Design the filling of a sandwich arm for a small quadcopter. Two 0.3 mm aluminium skins are bonded to its faces, and the finished arm is 5.6 mm thick. We build 40 arms a year.

Measure x from the vehicle's axis along the arm. Plates 20 mm wide clamp the arm out to x = 58. Three sleeves of 4 mm outside diameter pass through at (44, -6), (52, -6) and (52, 6). Three identical arms meet this one at right angles around the axis.

The motor's axis is at x = 170. Its two 5 mm sleeves are at x = 160.5 and 179.5, and its shaft end needs a 7 mm hole. Three motor leads cross to the underside at x = 136, side by side, about 6 mm wide.

A 5 mm rod rests against the arm's end, 19 mm from the motor's axis, at 45° outward on either side. A cable tie 2.5 mm wide holds it there. The rotor lifts with 2.6 N.

The skins carry the bending, so the core only has to keep them apart and carry 2.6 N of shear. That asks for something light. I choose 5 mm cedar, laser-cut with its grain along the arm.

The arm is 20 mm wide, like the plates, and starts at x = 14, where it clears its neighbours. It ends in a 38 mm disc for the motor and the rod, blended in with 15 mm radii.

Four windows of 18 by 12 mm save about 1.6 g. They leave a 4 mm strip along each edge. Shear there is 2.6 / (8 × 5.3) = 0.06 MPa, which is very little for wood.

The sleeve holes are 0.2 mm oversize for glue. The leads get a 10 by 7 mm slot. Holes of 3.6 mm near the disc's rim include one at 45° on each side, so one core serves whichever side the rod lies on.

CAD program (CadQuery, mm):

```python
"""Arm core."""

import math
import cadquery as cq

MOTOR_R = 170
ARM_W, ARM_ROOT, PAD_D, PAD_BLEND = 20, 14, 38, 15
CORE_T = 5
CORE_WINDOW, CORE_WINDOW_RS = (18, 12), (26, 71, 93, 115)
ARM_SCREW_RS, ARM_SCREW_Y = (44, 52), 6
CAGE_SCREWS, GUARD_SCREW = [(r, -ARM_SCREW_Y) for r in ARM_SCREW_RS], (ARM_SCREW_RS[1], ARM_SCREW_Y)
ARM_SCREWS = [*CAGE_SCREWS, GUARD_SCREW]
SLEEVE_D, MOTOR_SLEEVE_D, GLUE_PLAY = 4, 5, 0.2  # the screws clamp through these, not through the core
MOTOR_HOLES = 19
SHAFT_RELIEF = 7
RIM_HOLE_D, RIM_HOLE_R, RIM_HOLE_TURNS = 3.6, 15.5, (-45, -22.5, 0, 22.5, 45)
LEAD_HOLE_R, LEAD_HOLE = 136, (10, 7)


def polar(radius, turn):
    return radius * math.cos(math.radians(turn)), radius * math.sin(math.radians(turn))


pad = cq.Workplane("XY").center(MOTOR_R, 0).circle(PAD_D / 2).extrude(CORE_T)
core = (
    cq.Workplane("XY")
    .moveTo((ARM_ROOT + MOTOR_R) / 2, 0)
    .rect(MOTOR_R - ARM_ROOT, ARM_W)
    .extrude(CORE_T)
    .union(pad)
    .edges("|Z")
    .filter(lambda e: MOTOR_R - PAD_D / 2 < e.Center().x < MOTOR_R - 1)
    .fillet(PAD_BLEND)
    .faces("<X")
    .edges("|Z")
    .chamfer(1)  # lead-in
)

rim_holes = [polar(RIM_HOLE_R, turn) for turn in RIM_HOLE_TURNS]
core = (
    core.pushPoints(ARM_SCREWS)
    .circle((SLEEVE_D + GLUE_PLAY) / 2)
    .cutBlind(CORE_T)
    .pushPoints([(LEAD_HOLE_R, 0)])
    .slot2D(*LEAD_HOLE)
    .cutBlind(CORE_T)
    .pushPoints([(MOTOR_R, 0)])
    .circle(SHAFT_RELIEF / 2)
    .cutBlind(CORE_T)
    .pushPoints([(MOTOR_R - MOTOR_HOLES / 2, 0), (MOTOR_R + MOTOR_HOLES / 2, 0)])
    .circle((MOTOR_SLEEVE_D + GLUE_PLAY) / 2)
    .cutBlind(CORE_T)
    .pushPoints([(MOTOR_R + x, y) for x, y in rim_holes])
    .circle(RIM_HOLE_D / 2)
    .cutBlind(CORE_T)
)

windows = (
    cq.Workplane("XY")
    .pushPoints([(r, 0) for r in CORE_WINDOW_RS])
    .box(*CORE_WINDOW, CORE_T, centered=(True, True, False))
    .edges("|Z")
    .fillet(3)
)

result = core.cut(windows)
```
